Two guide rails for a milling head run along the front of a 1440 mm long hollow beam, and each needs a true seat there, since the beam's own face is not flat. The beam is 190 mm high, and its corners are rounded to a radius of 16 mm as drawn and up to 24 mm as delivered. The lower rail's middle lies 23 mm above the beam's lower edge, the upper rail's 19 mm below its upper edge. The rail is 20 mm wide and 1380 mm long, its middle 23 mm right of the beam's, with M5 screws every 60 mm that reach 7 mm into the seat; its carriages are 44 mm wide and run 4.6 mm above the seat. Besides the pull of the cut, the 60 kg head hangs on the rails, and the rails must lie straight and parallel. Production is 60 strips a year.

I weld a flat bar of S235 to the beam and machine the seat in place, so welding distortion is cut away. The lower strip's lower edge and the upper strip's upper edge hang over the beam's rounded corners: they stand 4.4 and 2.8 mm off the beam at a radius of 16 mm, and 9.3 and 7.1 mm at 24 mm. The welds along these two edges must fill that groove before the seat is machined. The bar is 30 mm wide and leaves 9.5 mm under the rail, enough for the 7 mm that the M5 screws go in, so they never reach the beam's wall.

The mill also leaves a ledge below the rail, 8 mm wide and 3 mm high. The rail rests on it, so the head's weight doesn't depend on screw friction, and both rails come out parallel because both ledges are cut in one setting. The carriages overhang the ledge, and 3 mm leaves them 1.6 mm of air.

At 1436 mm the strip ends 2 mm short of the beam at each end. It has 23 tapped holes for the rail and one more near the left end.

The model, in CadQuery:

```python
"""X rail strip, drawn lying flat: x runs right from the beam's middle, y up from the rail's middle line, z out from the beam's front face."""

import cadquery as cq

STOCK = 3.5
LEDGE_H = 3  # the datum ledge that the mill leaves below the rail
RAIL_PITCH = 60
RAIL = {20: dict(w=20, screw=5)}
X_RAIL_L = 1380
X_RAIL_MID = 23
X_STRIP_W, X_LEDGE_W, X_STRIP_T, X_STRIP_L, X_STRIP_SPARE = 30, 8, 13 - STOCK, 1436, -688


def rail_holes(length):
    count = int((length - 16) // RAIL_PITCH) + 1
    return [(k - (count - 1) / 2) * RAIL_PITCH for k in range(count)]


def make_x_rail_strip():
    base = cq.Workplane("XY", origin=(0, -RAIL[20]["w"] / 2 - X_LEDGE_W, 0))
    strip = base.box(X_STRIP_L, X_STRIP_W, X_STRIP_T, centered=(True, False, False))
    ledge = base.box(X_STRIP_L, X_LEDGE_W, X_STRIP_T + LEDGE_H, centered=(True, False, False))  # the rail lies on this ledge
    holes = [(x, 0) for x in (X_STRIP_SPARE, *[X_RAIL_MID + x for x in rail_holes(X_RAIL_L)])]
    return (
        strip.union(ledge)
        .copyWorkplane(cq.Workplane("XY", origin=(0, 0, X_STRIP_T)))
        .pushPoints(holes)
        .hole(RAIL[20]["screw"])
    )


result = make_x_rail_strip()
```
